- Connects the neutral bar of a 400 V switchboard to its earth bar, and so earths the transformer's star point.
- Both bars are level, 60 mm high and 12 thick. The neutral bar's middle is 100 above the earth bar's, which leaves a gap of 40 between their edges.
- The link lies on the neutral bar's back and on the earth bar's front. The second face is 38 behind the first.
- Each bar has one M12 thread for the link on its middle line. The two are straight above each other, 20 from the bars' ends.
- Worst case: an earth fault of 19 kA, taken for one second.
- Inside a kiosk, in damp air that can condense. 40 a year.

In normal service this link carries next to nothing; the earth fault sizes it. Copper of 40 x 6 has 240 mm². Beside a bolt hole of 13.5, (40 - 13.5) x 6 = 159 mm² remain, so 19,000 / 159 = 119 A/mm² flow there for a second. Copper then warms by about 119² x 0.02 / 3.45 = 82 K, which a bare bar bears.

The two faces are 38 mm apart, so the strip is joggled by 32 and its own 6 mm make up the rest. The slope is at 45 degrees and takes 32 of height, so it falls in the 40 mm gap between the bars. Both ends then lie flat on their bars and neither bolt has to pull the link into shape.

Each end runs 20 past its bolt. The laser cuts outline and holes from plate, and two bends finish the form. The copper stays bare, so its contact faces must be cleaned and greased before they are bolted.

CAD program (build123d, mm):

```python
"""Neutral link. Earths the star point: joggled at 45 degrees from the earth bar's front, at z = 0, to the neutral bar's back, on y = 0."""

from itertools import pairwise
from build123d import *

CUT = Mode.SUBTRACT
X, Y, Z = Vector(1, 0, 0), Vector(0, 1, 0), Vector(0, 0, 1)
CLEAR = {4: 4.5, 6: 6.6, 8: 9, 10: 11, 12: 13.5, 16: 17.5}
SHEET = 2
BEND = {1.2: 1.5, 2: 2.5, 3: 4, 4: 5}  # inside radius by thickness
BUS_T = 12
NEUTRAL_Z, EARTH_BAR_Z = 400, 300
NEUTRAL_LINK_W, NEUTRAL_LINK_T, NEUTRAL_LINK_BEND = 40, 6, 8
STANDOFF = 50
LAP = (20, 55)  # holes from a bar's end


def pins(d, axis, points, span, mode=Mode.ADD):
    """Cylinders along X, Y or Z over span; points are the other two coordinates, in x, y, z order."""
    k = [X, Y, Z].index(axis)
    with Locations(*[Plane((*p[:k], sum(span) / 2, *p[k:]), z_dir=axis).location for p in points]):
        Cylinder(d / 2, abs(span[1] - span[0]), mode=mode)


def holes(d, axis, points, span=(-3000, 3000)):
    pins(d, axis, points, span, CUT)


def strip(plane, points, t=SHEET, r=None):
    """The section of bent sheet: points run along one face, the metal lies to their left, r is the inside radius, or one for each bend."""
    radii = r if isinstance(r, list) else [r or BEND[t]] * len(points)
    near = [Vector(*p) for p in points]
    ways = [(b - a).normalized() for a, b in pairwise(near)]
    lefts = [Vector(-way.Y, way.X) for way in ways]
    far = [p + (a + b) * (t / (1 + a.dot(b))) for p, a, b in zip(near, lefts[:1] + lefts, lefts + lefts[-1:])]
    with BuildSketch(plane) as sketch:
        Polygon(*[(p.X, p.Y) for p in near + far[::-1]], align=None)
        for k, (a, b) in enumerate(pairwise(ways), 1):
            inner, outer = (far[k], near[k]) if a.cross(b).Z > 0 else (near[k], far[k])
            fillet(sketch.vertices().sort_by_distance(inner)[0], radii[k - 1])
            fillet(sketch.vertices().sort_by_distance(outer)[0], radii[k - 1] + t)
    return sketch.sketch


rise, step = NEUTRAL_Z - EARTH_BAR_Z, STANDOFF - BUS_T - NEUTRAL_LINK_T
points = [(0, rise + LAP[0]), (0, (rise + step) / 2), (step, (rise - step) / 2), (step, -LAP[0])]
with BuildPart() as part:
    extrude(strip(Plane.YZ, points, NEUTRAL_LINK_T, NEUTRAL_LINK_BEND), NEUTRAL_LINK_W / 2, both=True)
    holes(CLEAR[12], Y, [(0, 0), (0, rise)])

result = part.part
```
